- Runs on the machine's cam and swings the arm of a limit switch.
- The cams are laid out for a roller of 17 to 19 mm diameter.
- Datum: thrust face on the arm, 7.2 mm across, z 0. The arm itself lies 0.6 mm lower.
- Pin: plastic, 4.8 mm diameter, upright from the thrust face.
- A spring-steel clip, 10.2 mm across, sits on the pin with its underside at z 6.8; the roller must turn freely below it.
- Load: 100 N sideways when the cam overruns; a few newtons otherwise.
- Outdoors with dust and rain, -30 to +70 °C, no regular greasing, 300,000 passes.
- 100,000 a year.

Without greasing, the material has to be its own bearing. Acetal runs dry on a plastic pin and takes up little water, so a plain 5 mm bore with 0.2 mm of play is enough. At 100 N the bearing pressure is 100 / (4.8 x 6.5) = 3.2 MPa.

The diameter is 17.5 mm, inside the cams' range, and the rim is 7 mm wide. The hub is 6.5 mm long, which leaves 0.3 mm of end play under the clip. The rim stands higher than the hub, but its 14.2 mm recess clears the 10.2 mm clip.

A solid disc would sink as it cools and run out of round. Ring pockets on both faces leave a 2 mm web, with hub and rim about 1.7 mm thick. The mould parts round the middle, so the tread drafts by 0.5° to each side, and its edges are rounded to 0.5 mm.

CAD program (OpenSCAD, mm):

```openscad
/* Roller. */

$fn = 96;

DRAFT = 0.5;
EDGE_R = 0.5;
LEAN = tan(DRAFT);
JOURNAL_D = 5;
ROLLER_HUB_D = 8.4;
ROLLER_WEB = 2;
ROLLER_D = 17.5;
ROLLER_W = 7;
ROLLER_SINK_D = 14.2;
ROLLER_HUB_H = 6.5;

eps = 0.01;

rim_r = ROLLER_D / 2 - LEAN * ROLLER_W / 2;

// Half section of a drafted ring pocket about an upright axis.
module ring_groove(inner_d, outer_d, mouth, floor_z) {
    lean = 2 * LEAN * abs(mouth - floor_z);
    out = sign(mouth - floor_z);
    // From a floor corner to the centre of its fillet
    inset = EDGE_R / tan((90 + atan(2 * LEAN)) / 2);

    hull() {
        polygon([
            [inner_d / 2, mouth],
            [outer_d / 2, mouth],
            [outer_d / 2, mouth + out * eps],
            [inner_d / 2, mouth + out * eps]
        ]);
        for (x = [inner_d / 2 + lean + inset, outer_d / 2 - lean - inset])
            translate([x, floor_z + out * EDGE_R])
                circle(r = EDGE_R);
    }
}

module roller() {
    rotate_extrude()
        difference() {
            // Crowned rim with rounded edges
            offset(r = EDGE_R)
                offset(delta = -EDGE_R)
                    polygon([
                        [0, 0],
                        [rim_r, 0],
                        [ROLLER_D / 2, ROLLER_W / 2],
                        [rim_r, ROLLER_W],
                        [0, ROLLER_W]
                    ]);

            // Journal bore
            translate([-eps, -eps])
                square([JOURNAL_D / 2 + eps, ROLLER_W + 2 * eps]);

            // Sink above the hub
            translate([0, ROLLER_HUB_H])
                square([ROLLER_SINK_D / 2, ROLLER_W - ROLLER_HUB_H + eps]);

            // Grooves on both sides of the web
            ring_groove(ROLLER_HUB_D, ROLLER_SINK_D, ROLLER_HUB_H, (ROLLER_W + ROLLER_WEB) / 2);
            ring_groove(ROLLER_HUB_D, ROLLER_SINK_D, 0, (ROLLER_W - ROLLER_WEB) / 2);
        }
}

roller();
```
